- This part leads loose wires up through the greased, hollow base joint of a robot arm and keeps the grease away from them.
- Heights count upward from a shoulder in the reducer's output, on the joint's axis.
- Reducer output: Ø60 bore from 0 to 38, with a Ø52 hole below the shoulder. The part turns with it.
- Gears spin round the part from 38 to 123; their smallest bore is Ø66.
- Turret, which turns along: a cone from Ø62.9 at 128 leads the O-ring into a Ø60 bore from 130.5 to 137.5, then Ø52 up to its deck. Grease must not pass here or at the reducer.
- Fixed base: a lip seal for a Ø50 shaft, from −20 to −12. The part is pushed down through it.
- A rubber cap for a Ø50 pipe is clamped on the top end, at 248.
- Wires need at least 38 mm of clear bore, without sharp edges.
- Motion: ±165° at up to 190°/s.
- 1,500 a year.

Everything outside is round and on one axis, so this is a turned part, made from steel tube. C45 has the carbon to take a hard track for the lip seal, which common tube steel lacks. Untreated it has about 200 HB, where a lip seal needs at least 45 HRC, and the lip would in time wear a groove that lets grease out. So the track is induction-hardened to at least 45 HRC from −20 to −12, about 1 mm deep to keep the rest of the wall tough, and then ground.

The middle is Ø59.9 over 137 mm. It stands on the reducer's shoulder, is bonded into that bore and ends 0.5 mm below the turret's step. It passes the spinning gears with 3 mm to spare. Near each end of it a groove of Ø55.2 × 4 mm holds a 55 × 3 O-ring, which the Ø60 bore squeezes by a fifth.

Both ends step down to Ø50, the lower for the lip seal and the upper for the cap. The lower end starts 3.5 mm under size and widens in a 25° cone, so it opens the lip without cutting it. A straight 42 mm bore leaves 4 mm of wall at the Ø50 ends. Its edges are broken for the wires, and the steel is blackened.

The part in FreeCAD (millimetres):

```python
"""J1 cable sleeve. z = 0 is the reducer's shoulder; only SLEEVE_FOOT and PIPE_TOP count from the turret's underside, 88 above it."""

import math
import FreeCAD as App
import Part
from FreeCAD import Vector

LEAD_IN = 0.5
CONE_UNDER, CONE_ANGLE = 3.5, 25  # a shaft enters its lip seal by a cone that starts so much under size
SLEEVE_D, SLEEVE_BORE, SLEEVE_FOOT, SLEEVE_LONG, SLEEVE_GROOVES = 60, 42, -88, 137, (5, 132.5)
PIPE_D, PIPE_BELOW, PIPE_TOP = 50, 26, 160  # the sleeve's ends: the seal's track, hardened and then ground, and the standpipe in which the wires twist


def turned(profile):
    """Revolves a profile of (radius, height) about the z axis."""
    points = [Vector(r, 0, z) for r, z in profile]
    face = Part.Face(Part.makePolygon(points + points[:1]))
    return face.revolve(Vector(0, 0, 0), Vector(0, 0, 1), 360)


def shaft_profile(steps):
    """The outside of a stepped round piece from (diameter, from, to), with a lead-in at each outer corner."""
    points = []
    for k, (d, start, end) in enumerate(steps):
        below, above = steps[k - 1][0] if k else 0, steps[k + 1][0] if k + 1 < len(steps) else 0
        points += [(d / 2 - LEAD_IN, start), (d / 2, start + LEAD_IN)] if below < d else [(d / 2, start)]
        points += [(d / 2, end - LEAD_IN), (d / 2 - LEAD_IN, end)] if above < d else [(d / 2, end)]
    return points


def seal_cone(d, start):
    """The first two points of a shaft that is pushed through a lip seal."""
    return [((d - CONE_UNDER) / 2, start), (d / 2, start + CONE_UNDER / 2 / math.tan(math.radians(CONE_ANGLE)))]


def sealed_profile(steps):
    """The outside of a stepped piece whose first step is a seal's track."""
    d, start, end = steps[0]
    return seal_cone(d, start) + shaft_profile(steps)[2:]


def bore_profile(steps):
    """The inside of such a piece."""
    return [(500 - r, z) for r, z in shaft_profile([(1000 - d, start, end) for d, start, end in steps])]


PIPE_END = PIPE_TOP - SLEEVE_FOOT
# A turned piece: its outer and inner steps, each (diameter, from, to).
outside = [(PIPE_D, -PIPE_BELOW, 0), (SLEEVE_D - 0.1, 0, SLEEVE_LONG), (PIPE_D, SLEEVE_LONG, PIPE_END)]
inside = [(SLEEVE_BORE, -PIPE_BELOW, PIPE_END)]
SLEEVE_GROOVE = (55.2, 4)

sleeve = turned(sealed_profile(outside) + bore_profile(inside)[::-1])
root, half = SLEEVE_GROOVE[0] / 2, SLEEVE_GROOVE[1] / 2
for z in SLEEVE_GROOVES:
    sleeve = sleeve.cut(turned([(root, z - half), (SLEEVE_D, z - half), (SLEEVE_D, z + half), (root, z + half)]))

result = sleeve
Part.show(result)
```
